A drone's inspection camera tilts inside a two-part housing. This is the outer half; the other half is on the tilt motor. They meet in the plane that holds the lens axis and is square to the tilt axis.

Datum: where the two axes cross, lens pointing up.

- Camera: 13 mm from the datum on every side, from 16 mm below it to 10 mm above. Lens barrel 20 mm across, up to 41 mm.
- The camera hangs on this half: M2 threads in its outer side, 10 mm below and 4 mm above the datum.
- Other half: 27 mm radius about the tilt axis; pilot holes for 2.2 mm screws 18.5 mm in front and behind.
- Tilt: 33° back, 123° forward. Behind stand an arm's face, 29 mm away and up to 17 mm high, and a finger, 32 mm away and up to 22 mm high.
- Roll: 38° either way, about an axis from front to back at the datum's height, 10 mm from the datum toward the other half. A second arm, which does not roll, lies below, its top 38.4 mm under that axis.
- Light rain. 60 a year.

The housing turns close to an arm, so its body is a drum about the tilt axis. At 27 mm radius it keeps 2 mm from the arm's face at every angle. The outer cheek is domed with an 18 mm radius and ends 28 mm from the joint. Rolled 38°, the dome reaches 37.4 mm below the roll axis and passes 1 mm above the lower arm.

Half of a 28 mm snout surrounds the lens. It reaches 42 mm, 1 mm beyond the barrel, and so protects its rim. The bore leaves 0.5 mm round the lens. Tilted 33° back, the snout passes above the finger.

Left open, the 0.5 mm ring round the barrel and the plain joint would lead rain to the camera when the lens points up. Both are therefore closed with neutral-cure silicone at assembly: a bead goes on the joint's face, snout included, before the halves are screwed together, and then the ring is filled from above, 2 mm deep just below the barrel's rim. Whoever opens the housing later has to cut the silicone and renew it.

Two bosses inside reach to the camera's side. Their screws sit in deep counterbores with 4 mm of nylon under the heads, so short M2 screws do. Two posts in front and behind take the screws that close the housing.

Walls of 1.4 mm with bosses and deep wells are simple to sinter in PA12, and a light shell spares the tilt motor.

CAD program (CadQuery, mm):

```python
"""Camera outer shell. Its joint and the ring round the lens are sealed with silicone at assembly."""

import cadquery as cq

WALL = 1.4
PLAY = 0.5
SIDES = (1, -1)
CLEAR = {2: 2.4, 2.2: 2.6, 2.5: 2.9, 3: 3.4, 4: 4.5, 6: 6.6}  # clearance holes by screw size
BOSS_D = 8
CAMERA_R, CAMERA_X, SNOUT_D, SNOUT_Z, LENS_D = 27, (-20, 28), 28, 42, 20
CAMERA_SIZE = (26, 26, 26)
SHELL_SCREW_Y = 18.5
CAMERA_SCREW_Z = (-10, 4)


def drum(t):
    """The camera's drum, drawn in by t."""
    x0, x1 = CAMERA_X[0] + 1.5 * t, CAMERA_X[1] - t
    r = CAMERA_R - t
    return (
        cq.Workplane("XY")
        .moveTo(x0, 0)
        .lineTo(x0, r - (6 - t))
        .tangentArcPoint((x0 + 6 - t, r), relative=False)
        .lineTo(x1 - (18 - t), r)
        .tangentArcPoint((x1, r - (18 - t)), relative=False)
        .lineTo(x1, 0)
        .close()
        .revolve(360, (0, 0, 0), (1, 0, 0))
    )


def camera_shell():
    """A drum with a domed cheek and a snout for the lens; two bosses hold the camera, and two posts take the shell's screws."""
    posts = (
        cq.Workplane("YZ")
        .pushPoints([(s * SHELL_SCREW_Y, 0) for s in SIDES])
        .rect(BOSS_D, BOSS_D)
        .extrude(CAMERA_R, both=True)
    )
    bosses = (
        cq.Workplane("YZ", origin=(CAMERA_SIZE[0] / 2, 0, 0))
        .pushPoints([(0, z) for z in CAMERA_SCREW_Z])
        .rect(BOSS_D, BOSS_D - 1)
        .extrude(CAMERA_R)
    )
    room = drum(WALL).cut(posts).cut(bosses)
    return (
        drum(0)
        .union(cq.Workplane("XY").circle(SNOUT_D / 2).extrude(SNOUT_Z))
        .edges(">Z")
        .fillet(2)
        .cut(room)
        .cut(cq.Workplane("XY").circle(LENS_D / 2 + PLAY).extrude(SNOUT_Z))
    )


outer_half = cq.Workplane("YZ").rect(4 * CAMERA_R, 4 * CAMERA_R).extrude(2 * CAMERA_R)
shell = camera_shell().intersect(outer_half)
shell = (
    shell.copyWorkplane(cq.Workplane("YZ", origin=(CAMERA_X[1], 0, 0)))
    .pushPoints([(s * SHELL_SCREW_Y, 0) for s in SIDES])
    .cboreHole(CLEAR[2.2], 2 * 2.4, CAMERA_X[1] - 3.5, CAMERA_X[1])
)
shell = (
    shell.copyWorkplane(cq.Workplane("YZ", origin=(CAMERA_X[1], 0, 0)))
    .pushPoints([(0, z) for z in CAMERA_SCREW_Z])
    .cboreHole(CLEAR[2], 2 * 2.2, CAMERA_X[1] - CAMERA_SIZE[0] / 2 - 4, CAMERA_X[1])
)

result = shell
```
